The housing joins the two ends of a servo motor, holds its stator and carries its heat away. From its front face, a 54.98 mm spigot enters 7.3 mm; at the rear, 105.5 mm back, a 55.98 mm spigot enters 5 mm, both with O-rings. The stator stack, 56.1 mm across and 42 mm long, goes in from the rear and must stop 18 mm from the front; it reacts 2.4 N m and may reach 130 °C. Four M3 screws run the full length at 32 mm radius, 31° off the flats' middles. M6 heads, 10 mm across, on a 52 mm square need a free way past the corners, with 0.9 mm of slide. On one flat, 31 mm from the axis, leads come out around 77 mm back. The same flat takes a cover's two M3 screws at 76 mm, 11.5 mm either side, an M3 earth screw, and an M4 set screw and 2 mm pin that secure the stack. Yearly need: 4,000.

One section serves the whole length, so the housing is cut from extruded 6063-T6. The profile brings the relieved corners and four 3.8 mm screw ports with it; at 31° the thinnest wall round a port is still about 1.6 mm.

The bore is 55 mm for the first 18 mm and 56 mm behind, and the 0.5 mm step stops the stack. The housing is shrunk on with 0.1 mm of interference. That strains the wall by about 0.1 / 56, or 125 MPa, which T6 temper carries. At 130 °C aluminium outgrows steel by about 0.07 mm, so the fit is nearly spent, and the M4 screw and the pin back it up.

Lead-ins 1.5 mm long at both ends spare the O-rings. A 22 × 8 mm slot lets the leads out. The cover's threads sit 11.5 mm off the middle, where the round bore leaves 5.5 mm of wall.

The part in CadQuery (millimetres):

```python
"""Housing."""

import cadquery as cq

MOUNT_PITCH = 52
M3 = 3
M4 = 4
BODY = 62
RELIEF_R = 6  # clears the heads of the mounting screws
BODY_EDGE_R = 1.5
HOUSING_AT, HOUSING_L = 12, 105.5
FRONT_REGISTER, HOUSING_BORE = 55, 56
TIE_R, TIE_ANGLE, TIE_PORT = 32, 31, 3.8
WINDOW_AT, WINDOW_L, WINDOW_W = 89, 22, 8
EARTH_AT = 103.5
EARTH_Y = 10
SHEET = 0.35
SHEETS = 120
STACK = SHEET * SHEETS
STACK_AT = 30
STATOR_SCREW_AT = STACK_AT + STACK - 1.5
STATOR_PIN_D = 2
STATOR_PIN_AT, STATOR_PIN_Y = STACK_AT + STACK + 0.3 + STATOR_PIN_D / 2, -7.3
POWER_CAP = dict(length=46, base=35, top=23, high=16.1, screw=11.5, hole=10, up=7.4, bore=7, flange=14, lip=2, lead=7.5, hexagon=12, rib=1.2)
POWER_CAP_AT = 88


def half_section(points):
    """A closed outline of (diameter, z) corners, to revolve about z."""
    return cq.Workplane("XZ").polyline([(d / 2, z) for d, z in points]).close()


def body(length):
    """The motor's square section with its four corners relieved."""
    reliefs = (
        cq.Workplane("XY")
        .rarray(MOUNT_PITCH + 2 * RELIEF_R, MOUNT_PITCH + 2 * RELIEF_R, 2, 2)
        .rect(4 * RELIEF_R, 4 * RELIEF_R)
        .extrude(length)
        .edges("|Z")
        .fillet(RELIEF_R)
    )
    return (
        cq.Workplane("XY")
        .rect(BODY, BODY)
        .extrude(length)
        .cut(reliefs)
        .edges("|Z")
        .filter(lambda e: max(abs(e.Center().x), abs(e.Center().y)) > BODY / 2 - 0.01)
        .fillet(BODY_EDGE_R)
    )


HOUSING_LEAD = 1.5  # 18 degree lead-in for the O-rings
HOUSING_BORE_LINE = [(FRONT_REGISTER + 1, 0), (FRONT_REGISTER, HOUSING_LEAD), (FRONT_REGISTER, STACK_AT - HOUSING_AT), (HOUSING_BORE, STACK_AT - HOUSING_AT),
                     (HOUSING_BORE, HOUSING_L - HOUSING_LEAD), (HOUSING_BORE + 1, HOUSING_L)]
HOUSING_TAPS = [(POWER_CAP["screw"], POWER_CAP_AT - HOUSING_AT), (-POWER_CAP["screw"], POWER_CAP_AT - HOUSING_AT), (EARTH_Y, EARTH_AT - HOUSING_AT)]

tie_ports = (
    cq.Workplane("XY")
    .polarArray(TIE_R, TIE_ANGLE, 360, 4)
    .circle(TIE_PORT / 2)
    .extrude(HOUSING_L)
)
bore = half_section([(0, 0), *HOUSING_BORE_LINE, (0, HOUSING_L)]).revolve(360, (0, 0, 0), (0, 1, 0))

# window for the leads, threads for the exit cap, the earth screw and the stator screw, and the stator pin's hole
side_openings = (
    cq.Workplane("YZ", origin=(BODY / 2, 0, 0))
    .pushPoints([(0, WINDOW_AT - HOUSING_AT)])
    .slot2D(WINDOW_L, WINDOW_W, 90)
    .pushPoints(HOUSING_TAPS)
    .circle(M3 / 2)
    .pushPoints([(0, STATOR_SCREW_AT - HOUSING_AT)])
    .circle(M4 / 2)
    .pushPoints([(STATOR_PIN_Y, STATOR_PIN_AT - HOUSING_AT)])
    .circle(STATOR_PIN_D / 2)
    .extrude(-BODY / 4)
)

result = body(HOUSING_L).cut(tie_ports).cut(bore).cut(side_openings)
```
